The ram and tank of a floor jack lie between two upright side plates, open at the top, and need a lid that keeps grit and fingers out and comes off for topping up the oil. The plates are 264 mm apart over their outer faces, and their top edges are straight and parallel. Measured along these edges from their front end, where the plates start to climb, each plate has M6 holes at 70 and 580 mm, 13.5 mm below the edge. The handle's casting moves from 660 mm on. The lid carries no load from the jack but sees rain, salt and knocks. We need 1,000 a year.

A channel of sheet steel, laser cut and bent twice on a press brake, does this without any tooling of its own. I choose DC01, 1.5 mm thick and powder coated; the two 26 mm skirts stiffen the long edges.

It is 633 mm long and starts 10 mm behind the point where the plates climb, which leaves 17 mm to the handle's casting. Inside it measures 264.6 mm, so it drops over the plates with 0.3 mm to spare on each side.

The screw holes lie 15 mm below the underside of the top, while those in the plates are 13.5 mm below the edge. The lid therefore sits 1.5 mm above the edges, and its R2 inner bends clear the plates' square corners. The holes are 7 mm for M6 screws, to take up errors in bending, and their rims stay 9.5 mm from the start of the bend.

The model, in FreeCAD:

```python
"""Cover. x runs to the rear; z = 0 is the underside of its top."""

import FreeCAD as App
import Part
from FreeCAD import Vector

PLATE = 12
INNER = 120
OUTER = INNER + PLATE
COVER_L = 633
COVER_T = 1.5
COVER_SKIRT = 26
COVER_R = 2
COVER_HALF = OUTER + 0.3
COVER_SCREWS, COVER_SCREW_DROP = (60, 570), 15


def block(grow):
    half = COVER_HALF + grow
    box = Part.makeBox(COVER_L, 2 * half, COVER_SKIRT + grow, Vector(0, -half, -COVER_SKIRT))
    top_edges = [
        e
        for e in box.Edges
        if abs(e.tangentAt(e.FirstParameter).x) > 0.99 and e.CenterOfMass.z > grow - 0.001
    ]
    return box.makeFillet(COVER_R + grow, top_edges)


screw_reach = COVER_HALF + 2 * COVER_T
screw_holes = [
    Part.makeCylinder(3.5, 2 * screw_reach, Vector(s, -screw_reach, -COVER_SCREW_DROP), Vector(0, 1, 0))
    for s in COVER_SCREWS
]

cover = block(COVER_T).cut(block(0)).cut(screw_holes)

result = cover
Part.show(result)
```
